- Joins a truck's steered drive unit to its sprung swing frame.
- Datum: the steering axis; x to the right, y to the rear.
- Below: a slewing ring, 209.96 mm outside, eight M8 threads on 187.
- Above, on the same axis: the traction motor, spigot 80, four M8 on 200. Its pinion meshes below.
- Steering gearhead at x -145.5: spigot 50, four M6 on 92.
- Swing frame: M16 threads at x ±107.5, y -142 and -199.
- Springs: 64 mm wide, 1.64 kN each, pressing down at x ±150, y 137, round 22 mm pillars that stay upright as the frame swings about a degree.
- On a 150 mm radius from +x: 16 mm stop pins at ±148 degrees, M12 switches at 50 and ±40.
- Oil filler below, at (127, 40). A 16 mm hose rises at (0, -212).
- Walls at y -222 and 182.
- Load: braking bends it by 1.25 kN m at y -142.
- 150 a year.

All neighbours join it from above or below, so a flat plate does the job: 20 mm S355, laser-cut to 388 x 385 mm, then drilled, tapped and reamed. Through the bolt holes at y -142 about 238 mm of width is left. Its section modulus is 238 x 20² / 6 = 15,900 mm³, so 1.25 kN m gives 79 MPa.

The motor's pinion meshes with gears that hang on the slewing ring, so both must share one axis. The ring sits in a register of 210.15 mm, 2 mm deep, and the motor in an 80 mm bore. Both are cut in one set-up.

The springs stand on the plate itself. Their pillars pass through slots of 26 x 36 mm, longer fore and aft, because the plate tilts round them. A notch 90 mm wide in the front edge clears the hose, and a 22 mm hole reaches the oil filler. The stop pins are pressed into reamed holes. Two 6.6 mm holes near the right edge hold the plate on the mill.

The part in FreeCAD (millimetres):

```python
"""Drive carrier, built about the steering axis, with z up from the floor.
DRIVE_Y, SPRING_Y and the other places along the truck count from a line 708 ahead of that axis."""

import math
import FreeCAD as App
import Part
from FreeCAD import Vector

SIDES = (-1, 1)
CLEAR = {3: 3.4, 4: 4.5, 5: 5.5, 6: 6.6, 8: 9, 10: 11, 12: 13.5, 16: 17.5}  # ISO 273 clearance holes
UNDER = 0.03  # a hole that is pressed on a bought pin or shaft is so much under size
DRIVE_Y = 708
RING_M, RING_TEETH, STEER_TEETH = 3, 80, 17
STEER_X = -RING_M * (RING_TEETH + STEER_TEETH) / 2
PAN_TOP = 302
LID_TOP = PAN_TOP + 20
RING_TOP = LID_TOP + 20
SLEW_D = 210
SLEW_H = 25
SLEW_STEP = 3
SLEW_PCO = 187
SLEW_TOP = RING_TOP + SLEW_STEP + SLEW_H
CARRIER_T, REGISTER_D = 20, SLEW_D + 0.15
CARRIER_LOW = SLEW_TOP - 2
SWING_X = 95
SWING_T = 25
SWING_FRONT = 495
SWING_NOSE = 580
CARRIER_BOLTS = [(s * (SWING_X + SWING_T / 2), y) for s in SIDES for y in (SWING_FRONT + 14, SWING_NOSE - 14)]
CARRIER_END = 880
CARRIER_NOTCH_Y = 545
MOTOR_SPIGOT = 80
MOTOR_PCD = 200
GEARHEAD_SPIGOT, GEARHEAD_PCD = 50, 92
CAM_HALF = 50
CAM_TRACK = 150
STEER_LOCK = 95
STEER_PIN_D = 16
STRAIGHT = 10
CARRIER_TOOLING = [(175, s * 45) for s in SIDES]  # hold it on the mill
SPRING_X = 150
SPRING_Y = 845
PILLAR_D = 22


def corners(points, z):
    """Lines and arcs through corners (x, y, radius), closed, at height z."""
    spots, stops = [Vector(p[0], p[1], z) for p in points], []
    for k, p in enumerate(points):
        here, radius = spots[k], p[2]
        back = (spots[k - 1] - here).normalize()
        on = (spots[(k + 1) % len(spots)] - here).normalize()
        half = back.getAngle(on) / 2
        reach = radius / math.tan(half)
        middle = here + (back + on).normalize() * (radius / math.sin(half) - radius)
        stops.append((here + back * reach, middle, here + on * reach))
    edges = []
    for k, (first, middle, last) in enumerate(stops):
        edges.append(Part.Arc(first, middle, last).toShape())
        edges.append(Part.LineSegment(last, stops[(k + 1) % len(stops)][0]).toShape())
    return edges


def prism(edges, height):
    return Part.Face(Part.Wire(edges)).extrude(Vector(0, 0, height))


def both_sides(points):
    """A right half, closed by its mirror image."""
    return points + [(-x, y, radius) for x, y, radius in reversed(points)]


def holes(d, points):
    return [Part.makeCylinder(d / 2, CARRIER_T + 2, Vector(x, y, CARRIER_LOW - 1)) for x, y in points]


def slot(length, width, x, y):
    """A slot along y, right through the plate."""
    r, h, z = width / 2, (length - width) / 2, CARRIER_LOW - 1
    a, b = Vector(x + r, y - h, z), Vector(x + r, y + h, z)
    c, d = Vector(x - r, y + h, z), Vector(x - r, y - h, z)
    return prism([
        Part.LineSegment(a, b).toShape(),
        Part.Arc(b, Vector(x, y + h + r, z), c).toShape(),
        Part.LineSegment(c, d).toShape(),
        Part.Arc(d, Vector(x, y - h - r, z), a).toShape(),
    ], CARRIER_T + 2)


def ring_of(pcd, count, start=0, at=(0, 0)):
    return [(at[0] + pcd / 2 * math.cos(a), at[1] + pcd / 2 * math.sin(a)) for a in (math.radians(start + 360 * k / count) for k in range(count))]


OIL_FILLER = (127, 40)
SLEW_OUTER = ring_of(SLEW_PCO, 8, 22.5)
MOTOR_BOLTS, GEARHEAD_BOLTS = ring_of(MOTOR_PCD, 4, 45), ring_of(GEARHEAD_PCD, 4, 45, (STEER_X, 0))
CENTRE_SWITCH = ring_of(2 * CAM_TRACK, 1, CAM_HALF)[0]  # the edge of a sector on the steered gear case below passes it at straight ahead
STRAIGHT_SWITCHES = [ring_of(2 * CAM_TRACK, 1, s * (CAM_HALF - STRAIGHT))[0] for s in SIDES]
STEER_PINS = [ring_of(2 * CAM_TRACK, 1, s * (CAM_HALF + STEER_LOCK + math.degrees(math.asin((STEER_PIN_D / 2 + 0.03) / CAM_TRACK))))[0] for s in SIDES]

front, end, neck = SWING_FRONT - DRIVE_Y, CARRIER_END - DRIVE_Y, SWING_X + SWING_T + 6
outline = both_sides([(neck, front, 5), (neck, front + 55, 20), (194, -55, 25), (194, 55, 25), (188, end, 30)])
carrier = prism(corners(outline, CARRIER_LOW), CARRIER_T)

cuts = holes(MOTOR_SPIGOT, [(0, 0)])
cuts += holes(GEARHEAD_SPIGOT, [(STEER_X, 0)])
cuts += holes(CLEAR[8], SLEW_OUTER)
cuts += holes(8, MOTOR_BOLTS)
cuts += holes(6, GEARHEAD_BOLTS)
cuts += holes(12.5, [CENTRE_SWITCH, *STRAIGHT_SWITCHES])
cuts += holes(STEER_PIN_D - UNDER, STEER_PINS)
cuts += holes(CLEAR[16], [(x, y - DRIVE_Y) for x, y in CARRIER_BOLTS])
cuts += holes(CLEAR[6], CARRIER_TOOLING)
cuts += holes(22, [OIL_FILLER])  # for the funnel and the key
notch = both_sides([(45, front - 20, 18), (45, CARRIER_NOTCH_Y - DRIVE_Y, 18)])
cuts.append(prism(corners(notch, CARRIER_LOW - 1), CARRIER_T + 2))  # hose
cuts += [slot(PILLAR_D + 14, PILLAR_D + 4, s * SPRING_X, SPRING_Y - DRIVE_Y - 2) for s in SIDES]
carrier = carrier.cut(cuts)

register = Part.makeCylinder(REGISTER_D / 2, SLEW_TOP - CARRIER_LOW + 1, Vector(0, 0, CARRIER_LOW - 1))
carrier = carrier.cut(register)  # register for the slewing ring

result = carrier
Part.show(result)
```
